- The rubbing part of a spring-applied holding brake in a servo motor. It must hold 1.27 Nm at a friction of 0.3.
- Springs press it between two flat ground steel faces with 131 N, or 118 N at the least.
- One face has a 13.6 mm bore, the other 28 mm; both are larger than the disc outside.
- Three spacers stand round it, their inner sides 20.3 mm from the axis. They are ground to suit the disc's thickness and leave 0.1 mm of lift.
- It slides on a steel hub with 18 teeth, module 1.25, 20 degrees, 25 mm over the tips. It is pushed on from behind, without sight of the teeth.
- Dry, up to about 130 °C.

With force and friction given, only the radius is left to win torque. I put the rubbing ring as far out as the spacers allow, 35 to 40.1 mm in diameter. Its mean radius of 18.8 mm holds 2 × 0.3 × 118 × 0.0188 = 1.33 Nm. A ring reaching in to 28 mm would average 17.0 mm and hold only 1.21 Nm. Pressure is low, 131 N on 301 mm², or 0.44 MPa.

The disc is resin-bonded lining, pressed and cured in a closed mould with its teeth. The ring has stock on both sides and is faced to 3 mm, because its thickness sets the lift. Inside the ring the disc is 0.25 mm lower on each face, so it never touches as the lining wears.

The teeth have 0.05 mm of play on each flank, to let the disc float. A 0.3 mm lead-in on the front side helps them find the hub.

CAD program (build123d, mm):

```python
"""Friction disc. Only its outer ring rubs; that is moulded with stock on both faces. Its teeth are chamfered toward the hub, and mesh in any of their places."""

import math
from build123d import *

LINING_T = 3
LINING_D = 40.1
LINING_BORE = 35
LINING_STEP = 0.25
MODULE, TEETH, PRESSURE_ANGLE, SPLINE_PLAY, SPLINE_LEAD_IN = 1.25, 18, 20, 0.05, 0.3


def polar(r, angle):
    return r * math.cos(math.radians(angle)), r * math.sin(math.radians(angle))


def outline(points, plane=Plane.XY):
    """A polygon. A third number breaks that corner: a chamfer, or a radius if it is negative."""
    with BuildSketch(plane) as sketch:
        Polygon(*[p[:2] for p in points], align=None)
        for x, y, size in (p for p in points if len(p) > 2):
            corner = sketch.vertices().sort_by_distance((x, y, 0))[0]
            chamfer(corner, size) if size > 0 else fillet(corner, -size)
    return sketch.sketch


def half_section(points):
    """Half of a turned piece's section, from (radius, z) corners."""
    return outline(points, Plane.XZ)


HUB_TIP_D = MODULE * (TEETH + 2)


def spline_outline(root, tip, play=0.0):
    """Involute teeth between two radii, the first on +x."""
    pitch = MODULE * TEETH / 2
    base = pitch * math.cos(math.radians(PRESSURE_ANGLE))
    involute = lambda r: math.degrees(math.tan(a := math.acos(base / max(r, base))) - a)
    half = lambda r: 90 / TEETH + math.degrees(play / pitch) + involute(pitch) - involute(r)
    with BuildSketch() as teeth:
        with BuildLine():
            for k in range(TEETH):
                at = lambda r, side, k=k: polar(r, k * 360 / TEETH + side * half(r))
                for side in (-1, 1):
                    Line(at(root, side), at(base, side))
                    ThreePointArc(at(base, side), at(pitch, side), at(tip, side))
                RadiusArc(at(tip, 1), at(tip, -1), tip)
                RadiusArc(at(root, -1, k + 1), at(root, 1), root)
        make_face()
    return teeth.sketch


stock = 0.0

ring, rim, front, rear = LINING_BORE / 2, LINING_D / 2, LINING_STEP, LINING_T - LINING_STEP
with BuildPart() as disc:
    revolve(half_section([(0, front), (ring, front), (ring, -stock), (rim, -stock), (rim, LINING_T + stock), (ring, LINING_T + stock), (ring, rear), (0, rear)]), Axis.Z)
    teeth, mouth = (spline_outline(MODULE * (TEETH / 2 - 1) + more, HUB_TIP_D / 2 + 0.25 + more, SPLINE_PLAY + more) for more in (0, SPLINE_LEAD_IN))
    loft([Pos(0, 0, front) * mouth, Pos(0, 0, front + SPLINE_LEAD_IN) * teeth, Pos(0, 0, rear) * teeth], ruled=True, mode=Mode.SUBTRACT)

result = disc.part
```
